We need the body of a differential for the rear axle of a toy truck. It takes drive from a propeller shaft and shares it between two half shafts. The datum is the point where the shafts' axes cross.

- Driving bevel: 20 teeth, module 1, 20° pressure angle, at right angles to the half shafts, with its front 11.3 mm from the datum. The body must turn 1.4 times slower.
- Inside go three 12-tooth bevels, 12.8 mm across, with backs 7.95 mm from the datum. Two sit on the 4.8 mm half shafts. The third runs loose between them, has a 4.8 mm bore and starts 4.1 mm from the datum.
- The half shafts are pushed in last, from both sides.
- The housing's inner faces are 12.2 mm each side of the datum.

The driving bevel brings up to 0.43 N m, at up to 260 rpm. It runs dry, in household dust. Quantity: 20,000 a year.

A 1.4:1 step from 20 teeth needs 28, so one end is a 28-tooth crown. It carries 0.43 × 1.4 = 0.6 N m. I mould crown and cage as one piece, so no joint has to pass that torque. Acetal suits teeth that run dry.

The cage is 22 mm across, so it turns 0.3 mm clear of the driving bevel's front. Its pocket is 16.2 mm long and at least 13.4 mm wide over the gears, enough for 12.8 mm bevels. The side gears' backs run 0.15 mm from the end walls, which take their thrust.

The pocket opens to one side only. The bevels go in there, and a single mould slide forms both the pocket and a 4.6 mm post on its floor. The post is 4 mm long and carries the loose gear, which the two side gears keep in place. The end bores are 4.9 to 5.0 mm, so the half shafts turn freely. At 23.8 mm overall, the body has 0.3 mm of play at each end.

The model, in build123d:

```python
"""Differential. Crown wheel and open cage in one, with a post for the spider gear."""

import math
from build123d import *

HOLE = 4.9
DRAFT = 0.6  # degrees
SLOPE = math.tan(math.radians(DRAFT))
MODULE = 1
PRESSURE_ANGLE = math.radians(20)
BACKLASH = 0.16  # of a module
BEVEL_BACKLASH = 0.34
BEVEL = {"front": 4.1, "web": 6.6, "rim": 7.5, "back": 7.95, "radius": 6.4}  # from the apex
PINION_TEETH, CROWN_TEETH = 20, 28
CROWN = {"front": 8.2, "web": 10.6, "rim": 11.9, "back": 11.9, "radius": 14.6}
CAGE = (22, 18)  # differential cage: diameter, over its flats
CAGE_POCKET = (8.1, 6.7)  # half length, half width
SPIDER_POST = 4.6
X = Vector(1, 0, 0)
Z = Vector(0, 0, 1)


def turned(outline):
    """A body of revolution about z from (radius, z) corners."""
    with BuildPart() as body:
        with BuildSketch(Plane.XZ):
            with BuildLine():
                Polyline(outline, close=True)
            make_face()
        revolve(axis=Axis.Z)
    return body.part


def tapered(d, wide_at, narrow_at):
    """A round boss or core with draft, d across at its wide end."""
    return turned([(0, wide_at), (d / 2, wide_at), (d / 2 - SLOPE * abs(wide_at - narrow_at), narrow_at), (0, narrow_at)])


def drafted(sketch, wide_at, *narrow_at):
    """A sketch on z = wide_at, drawn with draft to one or two other heights."""
    with BuildPart() as body:
        for z in narrow_at:
            extrude(Plane.XY.offset(wide_at) * sketch, abs(z - wide_at), dir=Z if z > wide_at else -Z, taper=DRAFT)
    return body.part


def facing(at, way):
    """Places a feature that is built along z."""
    return Plane(at, x_dir=Z if abs(way.Z) < 0.5 else X, z_dir=way).location


def half_tooth(radius, teeth, module, shift=0.0, play=BACKLASH):
    """Half the angle that an involute tooth takes up at this radius."""
    base = module * teeth / 2 * math.cos(PRESSURE_ANGLE)
    roll = math.acos(min(base / radius, 1))
    thick = math.pi / 2 + 2 * shift * math.tan(PRESSURE_ANGLE) - play / 2
    return thick / teeth + math.tan(PRESSURE_ANGLE) - PRESSURE_ANGLE - math.tan(roll) + roll


def toothed(teeth, flank):
    """A ring of teeth, the first on +x, from (radius, half angle) at the root, the middle and the tip of a flank."""
    with BuildSketch() as wheel:
        with BuildLine():
            for k in range(teeth):
                at = 2 * math.pi * k / teeth
                rising, falling, following = ([(r * math.cos(a + way * half), r * math.sin(a + way * half)) for r, half in flank] for a, way in ((at, -1), (at, 1), (at + 2 * math.pi / teeth, -1)))
                ThreePointArc(rising)
                Line(rising[2], falling[2])
                ThreePointArc(falling[::-1])
                Line(falling[0], following[0])
        make_face()
    return wheel.sketch


def bevel_wheel(teeth, mate, size):
    """Straight bevel teeth on their web; the apex is the origin."""
    cone, slant = math.atan2(teeth, mate), MODULE * math.hypot(teeth, mate) / 2
    virtual = teeth / math.cos(cone)
    flank = [(math.tan(cone + math.atan(h * MODULE / slant)), (half_tooth(MODULE * (virtual / 2 + h), virtual, MODULE, play=BEVEL_BACKLASH) + fuller) / math.cos(cone)) for h, fuller in ((-1.15, 0.003), (-0.1, 0), (0.9, 0))]
    with BuildPart() as wheel:
        loft([Plane.XY.offset(z) * toothed(teeth, [(r * z, half) for r, half in flank]) for z in (size["front"], size["web"])], ruled=True)
        add(tapered(2 * size["radius"], size["web"], size["front"]), mode=Mode.INTERSECT)
        add(tapered(2 * size["radius"], size["web"], size["rim"]))
    return wheel.part


def cage_pocket(reach=CAGE[0]):
    """The room for the three bevels, open towards +x."""
    long, wide = CAGE_POCKET
    with BuildPart() as pocket:
        with BuildSketch(Plane.YZ.offset(-long)):
            Rectangle(2 * wide - 4.4, 2 * long)
        with BuildSketch(Plane.YZ.offset(0.45 - long)):
            Rectangle(2 * wide, 2 * long + 0.01)
        with BuildSketch(Plane.YZ.offset(reach)):
            Rectangle(2 * (wide + SLOPE * (reach + long)), 2 * long + 0.02)
        loft(ruled=True)
    return pocket.part


end = CROWN["back"]
with BuildPart() as cage:
    add(bevel_wheel(CROWN_TEETH, PINION_TEETH, CROWN))
    with BuildSketch(mode=Mode.PRIVATE) as outline:
        Circle(CAGE[0] / 2)
        Rectangle(CAGE[0] + 1, CAGE[1], mode=Mode.INTERSECT)
    add(drafted(outline.sketch, CROWN["web"], -end))
    add(cage_pocket(), mode=Mode.SUBTRACT)
    with Locations(facing((0, 0, 0), -X)):
        add(tapered(SPIDER_POST, CAGE_POCKET[0] + 0.1, BEVEL["front"]))
    for way in (-1, 1):
        add(tapered(HOLE + 0.08, way * end, way * (CAGE_POCKET[0] - 0.1)), mode=Mode.SUBTRACT)

result = cage.part
```
